This is the body of a robot's hand, between wrist and gripper. Datum: wrist axis; x toward the gripper, y down, z sideways.

- Wrist drive: holds the frame from one side only, at z = −22, on a face 23 across. Six M3 screws on 17, and two 3 mm dowels on the same circle that enter 5 mm. Peak torque 15 N m.
- Roll actuator: 36 diameter, 52 long, axis at y = −34, front face at x = 37. Its 22 mm pilot is 7 long, with four M2.5 threads on 31. It goes in from behind.
- Camera and cover on the back, x = −15: M2.5 screws at y = −52, z = ±12
- Flat lid over the actuator, at y = −56
- Sheet plate on the z = 20 side: M3 screws at (15, 6), (39, 10) and (39, −5)
- Gripper carries 3 kg about 140 mm from the wrist
- 20 a year, outdoors

The dowels set the material. At 15 N m on a 17 mm circle each bears 880 N, over 3 × 5 mm of hole: 59 MPa, reversing with every move. I take 7075-T6 so that the holes don't work loose, and mill the frame from one block.

The shape is a cradle 40 wide. The front wall, 8 thick, takes the actuator's pilot and four countersunk screws. The back wall is 7 thick. Between them the frame is open on top, so most of the metal there is gone. A 36.4 bore runs in from the back; it guides the actuator with 0.2 mm round it and leaves a trough in the bed.

Below the bed the block stays deep round the wrist axis, where screws and dowels enter a 2 mm boss. A pocket from the other side lightens it ahead of them. M2.5 threads in the tops of both walls take the lid, which ties the walls together.

The part in FreeCAD (millimetres):

```python
"""Hand frame."""

import math
import FreeCAD as App
import Part
from FreeCAD import Vector

SMALL_PCD, SMALL_BOLTS, SMALL_BOLT = 17, 6, 3
HAND_RISE, HAND_BACK, HAND_FRONT, HAND_HALF, TWIST_PCD = 34, (-15, -8), (37, 45), 20, 31  # the gripper rolls clear of the wrist's gearbox
WRIST_PLATE_SCREWS = ((15, 6), (39, 10), (39, -5))
PITCH = {2: 0.4, 2.5: 0.45, 3: 0.5, 4: 0.7, 5: 0.8, 6: 1}
CLEAR = {2: 2.4, 2.5: 2.9, 3: 3.4, 4: 4.5, 5: 5.5, 6: 6.6}
EDGE = 0.4
UP = Vector(0, 0, 1)
DOWN = Vector(0, 0, -1)
FORE = Vector(1, 0, 0)
AFT = Vector(-1, 0, 0)
RIGHT = Vector(0, -1, 0)


def polar(radius, angle):
    return radius * math.cos(math.radians(angle)), radius * math.sin(math.radians(angle))


def ring(count, pcd, z, first=0):
    """A bolt circle."""
    return [(*polar(pcd / 2, first + 360 * k / count), z) for k in range(count)]


def level(points, z):
    return [(x, y, z) for x, y in points]


def slab(points, low, high, radius=0):
    """A prism on a polygon of (x, y) or (x, y, corner radius)."""
    corners = [Vector(point[0], point[1], low) for point in points]
    solid = Part.Face(Part.makePolygon(corners + corners[:1])).extrude(Vector(0, 0, high - low))
    for x, y, *own in points:
        r = own[0] if own else radius
        if r:
            middle = Vector(x, y, (low + high) / 2)
            solid = solid.makeFillet(r, [e for e in solid.Edges if e.CenterOfMass.distanceToPoint(middle) < 1e-4])
    return solid


def block(x, y, z, radius=0):
    return slab([(x[0], y[0]), (x[1], y[0]), (x[1], y[1]), (x[0], y[1])], *z, radius)


def holes(part, points, out, d, depth):
    """Holes into the face that looks toward out."""
    return part.cut([Part.makeCylinder(d / 2, depth, Vector(*point), -out) for point in points])


def tapped(part, points, out, m, depth):
    """Blind threads, with the tap drill three pitches deeper."""
    part = holes(part, points, out, m - PITCH[m], depth + 3 * PITCH[m])
    return holes(part, points, out, m, depth)


def sunk(part, points, out, m, depth):
    """Clearance holes with the countersink of ISO 10642."""
    part = holes(part, points, out, CLEAR[m], depth)
    return part.cut([Part.makeCone(1.12 * m, m / 2, 0.62 * m, Vector(*point), -out) for point in points])


def lead_in(part, points, out, d):
    return part.cut([Part.makeCone(d / 2 + EDGE, d / 2, EDGE, Vector(*point), -out) for point in points])


def seat_bore(part, points, out, d, depth):
    part = holes(part, points, out, d, depth)
    return lead_in(part, points, out, d)


def hub_dowels(z):
    """Two, on the screws' circle and midway between screws; they are as thick as the screws."""
    return ring(2, SMALL_PCD, z, 180 / SMALL_BOLTS)


TWIST_SCREWS = [(HAND_FRONT[1], y - HAND_RISE, z) for y, z, _ in ring(4, TWIST_PCD, 0, 45)]
WRIST_CAMERA_SCREWS = [(-HAND_RISE - 18, s * 12) for s in (1, -1)]
HAND_TOP = -HAND_RISE - 22
HAND_LID_SCREWS = [(sum(wall) / 2, HAND_TOP, s * 16.5) for wall in (HAND_BACK, HAND_FRONT) for s in (1, -1)]


def make_hand_frame():
    top, bed = HAND_TOP, 14 - HAND_RISE
    part = slab([(HAND_BACK[0], top), (HAND_BACK[1], top), (HAND_BACK[1], bed, 4.5), (HAND_FRONT[0], bed, 4.5), (HAND_FRONT[0], top), (HAND_FRONT[1], top), (HAND_FRONT[1], 20, 5),
                 (HAND_BACK[0], 14, 14)], -HAND_HALF, HAND_HALF)
    part = part.fuse(Part.makeCylinder(23 / 2, 2, Vector(0, 0, -HAND_HALF), DOWN)).removeSplitter()
    part = seat_bore(part, [(HAND_BACK[0], -HAND_RISE, 0)], AFT, 36.4, HAND_FRONT[0] - HAND_BACK[0])
    part = holes(part, [(HAND_FRONT[1], -HAND_RISE, 0)], FORE, 22, 8)
    part = sunk(part, TWIST_SCREWS, FORE, 2.5, 8)
    part = tapped(part, ring(SMALL_BOLTS, SMALL_PCD, -HAND_HALF - 2), DOWN, 3, 7)
    part = holes(part, hub_dowels(-HAND_HALF - 2), DOWN, SMALL_BOLT, 8)
    part = part.cut(block((21, 34), (-10, 14), (HAND_HALF - 26, HAND_HALF), 4.5))
    part = tapped(part, level(WRIST_PLATE_SCREWS, HAND_HALF), UP, 3, 6)
    part = holes(part, [(HAND_BACK[0], y, z) for y, z in WRIST_CAMERA_SCREWS], AFT, 2.5, 7)
    part = tapped(part, HAND_LID_SCREWS, RIGHT, 2.5, 5.2)
    return part.removeSplitter()


result = make_hand_frame()
Part.show(result)
```
